A robot arm of aluminium 6061 is held on its reducer by friction alone. This part goes between the screw heads and the arm.

Datum: centre of the arm's hub, on the face under the heads.
- Hub: 104 mm across and 40 mm thick, with a 40 mm bore. A flat cuts it off 33 mm above the centre.
- Eight M10 x 65 screws, class 12.9, with 16 mm heads, in 11 mm holes on an 80 mm circle: at 0, 30, 150, 180, 210, 240, 300 and 330°.
- Each screw pulls with 30 kN or more, and needs at least 15 mm of thread in the reducer.
- Torque through the joint reaches 1250 N m in a crash.
- It should find its own centre during assembly.
- Exposed to the packing hall. Make 200 a year.

An M10 head over an 11 mm hole bears on only 106 mm², so 30 kN means 283 MPa, about the yield of 6061-T6. The aluminium would creep and the screws would lose their pull. A steel ring spreads the eight forces over some 4700 mm² of hub, or about 50 MPa.

C45 is hard enough under the heads and turns easily from a sawn slug. The holes are then drilled in a jig.

The ring is 100 mm across, which puts 10 mm of steel outside the hole circle. It is 8 mm thick: a 65 mm screw then has 65 − 40 − 8 = 17 mm left for the thread.

A spigot of 39.9 mm, 4 mm long, drops into the hub's bore and centres the ring while the screws go in. The 30 mm bore leaves it a 5 mm wall. The rim stays round past the hub's flat, since no screw stands there. The steel is blackened and oiled against rust, since the black layer alone holds off little. The ring is wiped dry before assembly, holes and all, lest the screws carry oil through to the face between arm and reducer, where friction holds the arm. Once they are tight, what still shows of the ring is wiped with oil again.

The part in CadQuery (millimetres):

```python
"""Clamp ring. Spreads the screws' force over the arm's hub, which it meets on z = 0"""

from math import cos, radians, sin
import cadquery as cq

CLEARANCE = {3: 3.2, 4: 4.5, 5: 5.5, 6: 6.6, 8: 9.0, 10: 11.0, 12: 13.5}  # ISO 273
LEAD = 0.5  # lead-in chamfer
OUTPUT_D = 100
OUTPUT_PILOT = 40
OUTPUT_CIRCLE = 80
OUTPUT_HOLES = 12
OUTPUT_THREAD, CLAMP_RING_T, CLAMP_RING_SPIGOT = (10, 20), 8, 4
RING_BORE = 30
HUB_FLAT = 33


def polar(radius, angle):
    return (radius * cos(radians(angle)), radius * sin(radians(angle)))


def circle_of(diameter, count, start=0):
    return [polar(diameter / 2, start + k * 360 / count) for k in range(count)]


ARM_DOWEL, *OUTPUT_SCREWS = circle_of(OUTPUT_CIRCLE, OUTPUT_HOLES, 270)
ARM_HOLE = CLEARANCE[OUTPUT_THREAD[0]]
ARM_SCREWS = [at for at in OUTPUT_SCREWS if at[1] < HUB_FLAT - ARM_HOLE]  # of the reducer's eleven threads, the eight that the hub covers; its twelfth hole takes a dowel that sets the arm's angle, while friction carries the torque
CLAMP_PILOT = (OUTPUT_PILOT - 0.1) / 2
CLAMP_RING_SKIN = [(CLAMP_PILOT - LEAD, -CLAMP_RING_SPIGOT), (CLAMP_PILOT, LEAD - CLAMP_RING_SPIGOT), (CLAMP_PILOT, 0), (OUTPUT_D / 2 - LEAD, 0), (OUTPUT_D / 2, LEAD)]

rim = [(OUTPUT_D / 2, CLAMP_RING_T - LEAD), (OUTPUT_D / 2 - LEAD, CLAMP_RING_T)]
bore = [
    (RING_BORE / 2 + LEAD, CLAMP_RING_T),
    (RING_BORE / 2, CLAMP_RING_T - LEAD),
    (RING_BORE / 2, LEAD - CLAMP_RING_SPIGOT),
    (RING_BORE / 2 + LEAD, -CLAMP_RING_SPIGOT),
]

result = (
    cq.Workplane("XZ")
    .polyline([*CLAMP_RING_SKIN, *rim, *bore])
    .close()
    .revolve(360, (0, 0, 0), (0, 1, 0))
    .faces(">Z")
    .workplane(origin=(0, 0, 0))
    .pushPoints(ARM_SCREWS)
    .hole(ARM_HOLE)
)
```
